Where a robot's cables leave its hollow base joint, they must be held on the joint's axis while the column turns. Design the part that carries their clamp. Datum: the column's flat pad, on the axis; x to the side, y forward, z up.

- Clamp: seat at z = 190 mm, two M6 screws at x = ±34 mm, fitted from above with no access for a spanner below. Its collar, 33.4 mm across, reaches down through the seat.
- Pad: 136 mm wide, its front edge at y = 120 mm, with two M8 threads at x = ±28, y = 98 mm.
- A seal 110 mm across and a tube standing 11 mm high occupy the pad's centre.
- A motor rises from the pad behind y = -70 mm.
- Cable pull: 100 N in any direction, 11 mm above the clamp's seat.
- Quantity: 1,000 a year.

The clamp sits over the seal but the threads lie in front of it, so the part is a Z: foot, upright and top. One strip of 4 mm S235, 90 mm wide, is laser-cut and folded twice.

The upright stands at y = 66 mm, 11 mm clear of the seal. The top reaches back to y = -34 mm and leaves 36 mm to the motor. A 35 mm hole lets the clamp's collar through. Beside it, two 8.7 mm holes take self-clinching M6 nuts, so nobody has to hold a nut underneath. The worst pull is forward and slightly up, which lifts the foot's heel against the screws. The cable is held 98 mm behind their line and 201 mm above it, a lever of 224 mm, and their two 9 mm holes leave 72 mm of the strip: 100 x 224 / (72 x 4² / 6) = 117 MPa, half the steel's yield.

The model, in FreeCAD:

```python
"""Cable bracket."""

import FreeCAD as App
import Part
from FreeCAD import Vector
import math


def both(v):
    return -v, v


GRIPS = {"Base grip": (30, 68), "Hose grip": (56, 90), "Arm grip": (25, 60)}  # cable clamps: bore, distance of the screws
CLINCH_HOLE = 8.7  # for a self-clinching nut M6
BRACKET_W, BRACKET_T, BRACKET_H, BRACKET_WEB, BRACKET_FOOT, BRACKET_NOSE = 90, 4, 190, 66, 116, 34
BRACKET_SCREWS = [(x, 98) for x in both(28)]
BRACKET_HOLE = 35
BRACKET_HOLES = [(x, 0) for x in both(GRIPS["Base grip"][1] / 2)]


def outline(points, x):
    """A closed face at x through (y, z) or (y, z, fillet radius); filleted corners are square."""
    corners = [Vector(x, p[0], p[1]) for p in points]
    starts, ends, arcs = [], [], []
    for i, (point, corner) in enumerate(zip(points, corners)):
        if len(point) == 2:
            starts.append(corner)
            ends.append(corner)
            arcs.append(None)
            continue
        radius = point[2]
        back = (corners[i - 1] - corner).normalize()
        ahead = (corners[(i + 1) % len(corners)] - corner).normalize()
        start, end = corner + back * radius, corner + ahead * radius
        middle = corner + (back + ahead) * (radius * (1 - math.sqrt(0.5)))
        starts.append(start)
        ends.append(end)
        arcs.append(Part.Arc(start, middle, end).toShape())
    edges = []
    for i, arc in enumerate(arcs):
        edges.append(Part.LineSegment(ends[i - 1], starts[i]).toShape())
        if arc:
            edges.append(arc)
    return Part.Face(Part.Wire(edges))


def drill(places, z, d, depth):
    """Tools for holes that go down from z."""
    return [Part.makeCylinder(d / 2, depth, Vector(x, y, z - depth)) for x, y in places]


t, web, top = BRACKET_T, BRACKET_WEB, BRACKET_H
profile = outline([(BRACKET_FOOT, 0), (web, 0, 2 * t), (web, top - t, t), (-BRACKET_NOSE, top - t), (-BRACKET_NOSE, top), (web + t, top, 2 * t),
                   (web + t, t, t), (BRACKET_FOOT, t)], -BRACKET_W / 2)
bracket = profile.extrude(Vector(BRACKET_W, 0, 0))
bracket = bracket.cut(drill(BRACKET_SCREWS, t, 9, t) + drill([(0, 0)], top, BRACKET_HOLE, t) + drill(BRACKET_HOLES, top, CLINCH_HOLE, t))

result = bracket
Part.show(result)
```
